A sensor housing with a tall antenna is screwed to each end of a crossbar on a sweeper's roof. The bar is thin-walled tube, and the screws pass right through it. This piece goes inside the tube, where they clamp.

- Tube: aluminium, 40 × 20 mm outside with 3 mm walls. The inside is 34 × 14 mm with 1.5 mm corner radii.
- Datum: the tube's open end. Two M4 screws pass through the 14 mm height, 31 mm in, and 10.9 mm either side of the middle.
- Clamping force about 3 kN a screw, lasting, under vibration.
- It is pushed in by hand from the end before the screws go in.
- Rain reaches the end of the bar.
- 600 a year.

Without support, 3 kN pressing 6 mm from the tube's side wall would bend a 30 mm strip of the 3 mm wall to about 400 MPa. 6061-T6 yields well below that. The bar would dent and the screws would go slack.

A solid block takes the force in compression. It is 13.95 mm high, 0.05 mm less than the inside, so it slides in by hand. A gap of 0.2 mm would be too wide: the housing holds the upper wall flat, so the lower wall must close all of it. The same 30 mm strip, resting on side walls 34 mm apart, gives 0.3 mm under 3 kN at each screw. Closing 0.2 mm would therefore take 2 kN of the 3 kN and about 265 MPa, and the tube's stiff corners may double that stress. 6061-T6 is only sure to bear 240 MPa, so the wall would yield and dent before the block carried its share. Closing 0.05 mm takes about 65 MPa, which 6061-T6 bears elastically even if the corners double it. Extruded tube can vary by more than the gap, so the block is milled to suit each batch: 0.05 mm under the tube's measured inside, anodising included. Up to 0.08 mm will do, at about 105 MPa, or 210 MPa if doubled. Paint or burrs inside the tube would fill so small a gap, so the bar's designer is asked to keep both out for 50 mm from each end. The block's width of 30 mm clears the tube's rounded corners.

The block is 50 mm long. Flush with the tube's end, it reaches 19 mm beyond the screws and also fills most of the opening.

I saw it from 30 × 15 mm 6061-T6 flat bar, the tube's own metal, so the two don't corrode each other when wet. The 15 mm is then milled down to the block's height, which isn't a stock thickness. Two 4.5 mm holes are drilled in a jig. Tumbling takes off the burrs, and anodising protects the exposed end.

CAD program (CadQuery, mm):

```python
"""Bar plug.

The origin is on the middle axis of the sensor housing (the pod), level with the block's underside.
The tube's open end is at x = -25, and the tube runs from there toward -x.
"""

import math
import cadquery as cq

CLEAR = {3: 3.4, 4: 4.5, 5: 5.5, 6: 6.6, 8: 9, 10: 11, 12: 13.5}
BAR_L = 1640
BAR_PLUG = (50, 30, 13.95)  # the pod screws clamp through it; the height is milled to 0.05 under the tube's measured inside
POD_X = 845
POD_SCREW_R = 57
POD_BAR_ANGLE = 11


def pod_screws():
    """The two screws that also pass the crossbar, then the three others."""
    angles = (180 - POD_BAR_ANGLE, 180 + POD_BAR_ANGLE, 90, 0, 270)
    return [(POD_SCREW_R * math.cos(math.radians(a)), POD_SCREW_R * math.sin(math.radians(a))) for a in angles]


length, width, high = BAR_PLUG
plug = (
    cq.Workplane("XY")
    .box(length, width, high, centered=(True, True, False))
    .translate((BAR_L / 2 - POD_X - length / 2, 0, 0))
    .faces(">Z")
    .workplane(origin=(0, 0, 0))
    .pushPoints(pod_screws()[:2])
    .hole(CLEAR[4])
)

result = plug
```
